A drone's reserve battery is changed through an opening in the roof, and I want a cover that cannot be closed on a battery that is only half plugged in. Put the origin on the roof's surface, mid-opening, with the tail at +y. The opening is 54 x 128 with 4 mm corners; the roof is flat to x ±32 and then rounds off at 18 mm. M3 threads lie at x ±16, y ±71, and x ±35, y 0; the last two are blind, and let no water in. Bonded seal washers, 7.5 mm across, go under the screws' heads. The battery weighs 410 g. Plugged in, its top is at z −7.5 and its rear end at y 47, with 9.5 mm free behind it; unplugged, it stands 9 mm further aft. It must be held down and forward at 3 g, which is 12 N. A 20 x 40 x 5 mm foam cushion is available. Rain falls on the cover. Sixty are built each year, without moulds.

The 9 mm that the battery slides onto its plug can do the checking. A tongue 22 mm wide hangs from the lid, with its face at y 47.5 and its tip 19 mm below the roof. A battery that isn't home stands in its way, and the lid stays open. Once shut, the tongue keeps the battery on its plug. It is 6 mm thick at the skirt, so 12 N about 12 mm down gives only 1 MPa. Its tip slopes by 1.5 mm as a lead-in.

Between two ribs a seat at z −3.8 presses the cushion by 1.3 mm onto the battery.

Tongue, ribs and seat come in one piece of sintered PA12, with no mould. A 3 mm rim with a groove squeezes a 2 mm sponge cord by 0.7 mm. The four end screws pass inside the cord, so their seal washers must keep the rain out of their holes. The two at mid-length lie outside it; rain can creep under the lid to them, but their threads are blind. Six screws, two of them in ears at mid-length, and a crown 9 mm high keep the rim down on its cord.

The part in CadQuery (millimetres):

```python
"""Battery lid. It shuts only when the battery is home on its plug."""

import cadquery as cq

TUBE_W = 100
TUBE_H = 68
TUBE_R = 18
TUBE_WALL = 1.5
TUBE_Z = 338
BELLY_Z, ROOF_Z = TUBE_Z - TUBE_H / 2, TUBE_Z + TUBE_H / 2
FLOOR_Z = BELLY_Z + TUBE_WALL
BATTERY_LID_Y = 106
BATTERY_OPENING_L = 128
ROOF_OPENING, LID_BASE, LID_SEAL, LID_CROWN = (54, 0, 4), (64, 14, 7), (59, 11.5, 5), (24, -5, 4)  # width, reach beyond the opening's ends, corner
LID_RIM, LID_WALL, LID_PLAY, LID_GLAND = 3, 1.6, 0.4, 1.3
LID_H, LID_DEEP, LID_RIB_X = 9, 7, 11  # crown, skirt and ribs keep it stiff on its seal
LID_SCREW_OUT, LID_EAR_X, LID_EAR_D = 7, 35, 10  # two screws beyond each end of the opening, and one in an ear at the middle of each side
LID_TONGUE_T, LID_TONGUE_H = 3, 12  # stands behind the battery, and keeps it on its plug
CORD_GROOVE = 2.5
M3_CLEAR = 3.4
ANCHOR_PITCH = 32
TRAY_T = 2
STANDOFF_L = 20
TRAY_Z = FLOOR_Z + STANDOFF_L
DECK_Z = TRAY_Z + TRAY_T
BATTERY_Y = 37
BATTERY_L = 116
BATTERY_H = 33
BATTERY_PLAY = 0.5
CUSHION, CUSHION_Y, CUSHION_T, CUSHION_SQUEEZE = (20, 40), 130, 5, 1.3
DOCK_FLOOR = 4
BATTERY_Z = DECK_Z + DOCK_FLOOR + BATTERY_H / 2


def corners(pitch, y=0):
    """Four places on a rectangle about (0, y)."""
    return [(sx * pitch[0] / 2, y + sy * pitch[1] / 2) for sx in (-1, 1) for sy in (-1, 1)]


def lid_screws(length, y=0):
    return corners((ANCHOR_PITCH, length + 2 * LID_SCREW_OUT), y) + [(s * LID_EAR_X, y) for s in (-1, 1)]


def sized(outline, length):
    """(width, length, radius) of an outline of the lid whose opening has this length."""
    width, beyond, radius = outline
    return width, length + 2 * beyond, radius


def rounded(size, out=0, z=0):
    """A rectangle of (width, length, radius), grown by out all round, at height z."""
    width, length, radius = size
    outline = cq.Sketch().rect(width + 2 * out, length + 2 * out).vertices().fillet(radius + out)
    return outline.moved(cq.Location((0, 0, z)))


def cord_groove(size):
    inner = cq.Workplane().placeSketch(rounded(size, -CORD_GROOVE / 2)).extrude(LID_GLAND)
    return cq.Workplane().placeSketch(rounded(size, CORD_GROOVE / 2)).extrude(LID_GLAND).cut(inner)


def lid_hollow(length):
    opening, inset = sized(ROOF_OPENING, length), -LID_PLAY - LID_WALL
    top = (
        cq.Workplane()
        .placeSketch(
            rounded(opening, inset, LID_RIM - 1),
            rounded(sized(LID_CROWN, length), -1, LID_H - LID_WALL),
        )
        .loft()
    )
    return (
        cq.Workplane()
        .placeSketch(rounded(opening, inset, -LID_DEEP))
        .extrude(LID_DEEP + LID_RIM - 1)
        .union(top)
    )


def lid(length):
    """The lid without its tongue and its cushion's seat; the origin is on the roof, in the middle of the opening."""
    opening = sized(ROOF_OPENING, length)
    tube = (
        cq.Workplane()
        .box(TUBE_W, 2 * LID_EAR_D, TUBE_H)
        .edges("|Y")
        .fillet(TUBE_R)
        .translate((0, 0, -TUBE_H / 2))
    )
    ears = (  # they lie on the tube's shoulders
        cq.Workplane("XY")
        .workplane(offset=LID_RIM)
        .slot2D(2 * LID_EAR_X + LID_EAR_D, LID_EAR_D)
        .extrude(-2 * LID_RIM)
        .cut(tube)
    )
    crown = (
        cq.Workplane()
        .placeSketch(rounded(opening, 2, LID_RIM), rounded(sized(LID_CROWN, length), 0, LID_H))
        .loft()
    )
    skirt = cq.Workplane().placeSketch(rounded(opening, -LID_PLAY)).extrude(-LID_DEEP)
    body = (
        cq.Workplane()
        .placeSketch(rounded(sized(LID_BASE, length)))
        .extrude(LID_RIM)
        .faces(">Z")
        .edges()
        .chamfer(1)
        .union(ears)
        .union(crown)
        .union(skirt)
        .faces("<Z")
        .edges()
        .chamfer(0.6)
    )
    ribs = (
        cq.Workplane()
        .pushPoints([(-LID_RIB_X, 0), (LID_RIB_X, 0)])
        .box(LID_WALL, length, 2 * LID_H)
    )
    cells = lid_hollow(length).cut(ribs)
    screws = (
        cq.Workplane(origin=(0, 0, -LID_RIM))
        .pushPoints(lid_screws(length))
        .circle(M3_CLEAR / 2)
        .extrude(2 * LID_RIM)
    )
    return body.cut(cells).cut(cord_groove(sized(LID_SEAL, length))).cut(screws)


def cushion_seat():
    return BATTERY_Z + BATTERY_H / 2 + CUSHION_T - CUSHION_SQUEEZE


behind, low = BATTERY_Y + BATTERY_L + BATTERY_PLAY - BATTERY_LID_Y, -LID_DEEP - LID_TONGUE_H
seat = (  # seat of the cushion, between the ribs
    cq.Workplane(origin=(0, CUSHION_Y - BATTERY_LID_Y, cushion_seat() - ROOF_Z))
    .box(2 * LID_RIB_X, CUSHION[1] + 2, LID_WALL, centered=(True, True, False))
)
tongue = (  # tongue, with a lead-in
    cq.Workplane("YZ")
    .polyline([
        (behind, low + 4),
        (behind + 1.5, low),
        (behind + LID_TONGUE_T, low),
        (behind + 2 * LID_TONGUE_T, -LID_DEEP),
        (behind + 2 * LID_TONGUE_T, 0),
        (behind, 0),
    ])
    .close()
    .extrude(LID_RIB_X, both=True)
)

result = lid(BATTERY_OPENING_L).union(seat).union(tongue)
```
